Design the guard that closes the front of a robot's track carriage against chips and coolant. The carriage deck has M5 threads 12 mm behind its front edge, at ±230 and ±690 from the middle. At both ends stand sheet walls, 1574 apart inside, which reach 25 in front of the deck's edge and 310 below its top; the guard should close the opening between them. It carries no load but its own weight at 1.5 m/s, and comes off when the grease pump behind it is serviced. We build 40 carriages a year.

One sheet can do all of it: lie on the deck, turn down over the edge and hang between the end walls. It is 3 mm mild steel, laser-cut, bent twice and powder-coated. At 1573 long it leaves 0.5 mm at each end wall.

The top flange reaches 26 behind the deck's edge and has four 5.5 holes for the M5 threads, so four screws from above free the whole guard. From 8 in front of the edge the sheet slopes outward over 100 mm of height, then hangs straight, level with the front of the end walls and down to their lower edge.

The knee between slope and drop runs the full length. It stiffens a long sheet that is held only at its top, without ribs or a lower fixing.

CAD program (FreeCAD, mm):

```python
"""Front skirt; z = 0 on top of the deck, x = 0 lies 540 behind the deck's front edge, y = 0 in its middle."""

import FreeCAD as App
import Part
from FreeCAD import Vector

DECK_Z = 570  # top of the carriage
SHEET, BEND_R = 3, 3
CLEARANCE = {3: 3.4, 4: 4.5, 5: 5.5, 6: 6.6, 8: 9, 10: 11, 12: 13.5, 16: 17.5, 20: 22}


def spaced(count, pitch):
    return [(k - (count - 1) / 2) * pitch for k in range(count)]


CARRIAGE_FRONT, CARRIAGE_HALF = 540, 790
SKIRT_FRONT = 565
SKIRT_UNDER = 260
SKIRT_KNEE = 473
SKIRT_SCREWS = spaced(4, 460)
SKIRT_FLANGE = 26


def bent(path, t, half):
    """A bent strip: path is its outside, the metal lies to the left of it."""
    points = [Vector(x, half, z) for x, z in path]
    ways = [(b - a).normalize() for a, b in zip(points, points[1:])]
    left = [Vector(-w.z, 0, w.x) for w in ways]
    inner = [p + (a + b) * (t / (1 + a.dot(b))) for p, a, b in zip(points, [left[0]] + left, left + [left[-1]])]
    face = Part.Face(Part.makePolygon(points + inner[::-1] + [points[0]]))
    strip = face.extrude(Vector(0, -2 * half, 0))
    for bends, r in ((points[1:-1], BEND_R + t), (inner[1:-1], BEND_R)):
        middles = [Vector(p.x, 0, p.z) for p in bends]
        edges = [e for e in strip.Edges if any(e.CenterOfMass.distanceToPoint(m) < 0.01 for m in middles)]
        strip = strip.makeFillet(r, edges)
    return strip


SKIRT_HOLES = [(CARRIAGE_FRONT - 12, y) for y in SKIRT_SCREWS]


def skirt(path, holes):
    half = CARRIAGE_HALF - SHEET - 0.5
    sheet = bent(path, SHEET, half)
    rods = [Part.makeCylinder(CLEARANCE[5] / 2, SHEET + 2, Vector(x, y, -1)) for x, y in holes]
    return sheet.cut(rods)


def make_front_skirt():
    path = [(SKIRT_FRONT, SKIRT_UNDER - DECK_Z), (SKIRT_FRONT, SKIRT_KNEE - DECK_Z), (CARRIAGE_FRONT + 8, SHEET), (CARRIAGE_FRONT - SKIRT_FLANGE, SHEET)]
    return skirt(path, SKIRT_HOLES)


result = make_front_skirt()
Part.show(result)
```
